Twelve packs of steel sheets, one per tooth, form the stator ring of a servo motor. Design the sheet that ends each pack; its outline serves the other sheets too. Distances are in mm from the motor axis along the tooth.

- Ring: 48.08 outside, shrunk into a body; 26 bore round the rotor.
- Coil: wound on the single tooth between 14.45 and 20.55, its inside 4.0 wide, with 0.2 of insulation against the steel.
- Neighbouring teeth must line up radially when the ring closes.
- The sheet below has two studs, 1.215 across and 0.25 high, at 16.5 and 22 on the centreline. They must hold this sheet, and the next pack must come away from it.
- 149 sheets of 0.5 lie below; the pack is 75 high.
- The field alternates at up to 447 Hz.
- 240,000 a year.

At 447 Hz solid steel would overheat, so the core is a stack of insulated M400-50A sheets. The 0.5 mm left in the pack is one more of them, stamped in the same die.

The tooth is 3.6 mm wide, which leaves 0.2 mm a side for insulation under the coil. Its tip widens to 5.6 mm to gather flux from the gap, and about 1.2 mm stays open between neighbouring tips. The yoke starts at 20.75 mm and is about 3.3 mm deep on the centreline. The four inner corners have 0.4 mm radii, the same as the outside of the insulation's folds, so it lies close against the steel.

One flank of the yoke has a round tongue of 0.5 mm radius, the other a matching groove, both 22.7 mm from the axis. They set the teeth to each other as the ring closes.

This sheet has two 1.2 mm holes instead of studs. The studs below press into them with 0.015 mm of grip, and nothing reaches up into the next pack, so the packs part cleanly.

CAD program (CadQuery, mm):

```python
"""Stator end lamination."""

from math import cos, radians, sin, tan
import cadquery as cq

STATOR_D = 48
LAMINATION, DIMPLE_D = 0.5, 1.2  # the die stacks the sheets into packs by their half-sheared dimples
TEETH, STATOR_BORE = 12, 26
STATOR_GRIP = 0.08  # a housing at 100 C gives up 0.044 of it
TOOTH_W, TIP_W, TIP_BACK, YOKE_AT = 3.6, 5.6, 14.25, 20.75
TONGUE_AT, TONGUE_R = 22.7, 0.5
TOOTH_DIMPLES = [(16.5, 0), (22, 0)]
LINER_T = 0.2
SLOT_ANGLE = 180 / TEETH


def polar(r, angle):
    return r * cos(radians(angle)), r * sin(radians(angle))


def lean(depth, angle):
    return depth * tan(radians(angle))


def discs(r, *points):
    """Discs as thick as the sheet, centred on the points."""
    return cq.Workplane("XY").pushPoints(points).circle(r).extrude(LAMINATION)


def tooth():
    """One twelfth of the core along +X: tip, tooth and yoke, with a tongue on one side and a groove on the other."""
    far = STATOR_D / 2 + 1
    half = [(1, TIP_W / 2), (TIP_BACK, TIP_W / 2), (TIP_BACK, TOOTH_W / 2), (YOKE_AT, TOOTH_W / 2),
            (YOKE_AT, lean(YOKE_AT, SLOT_ANGLE)), (far, lean(far, SLOT_ANGLE))]
    core = (
        cq.Workplane("XY")
        .circle((STATOR_D + STATOR_GRIP) / 2)
        .circle(STATOR_BORE / 2)
        .extrude(LAMINATION)
    )
    return (
        cq.Workplane("XY")
        .polyline([(x, -y) for x, y in half] + half[::-1])
        .close()
        .extrude(LAMINATION)
        .edges("|Z")
        .filter(lambda e: abs(e.Center().y) < TOOTH_W / 2 + 0.01)
        .fillet(2 * LINER_T)
        .intersect(core)
        .union(discs(TONGUE_R, polar(TONGUE_AT, SLOT_ANGLE)))
        .cut(discs(TONGUE_R, polar(TONGUE_AT, -SLOT_ANGLE)))
    )


result = tooth().cut(discs(DIMPLE_D / 2, *TOOTH_DIMPLES))
```
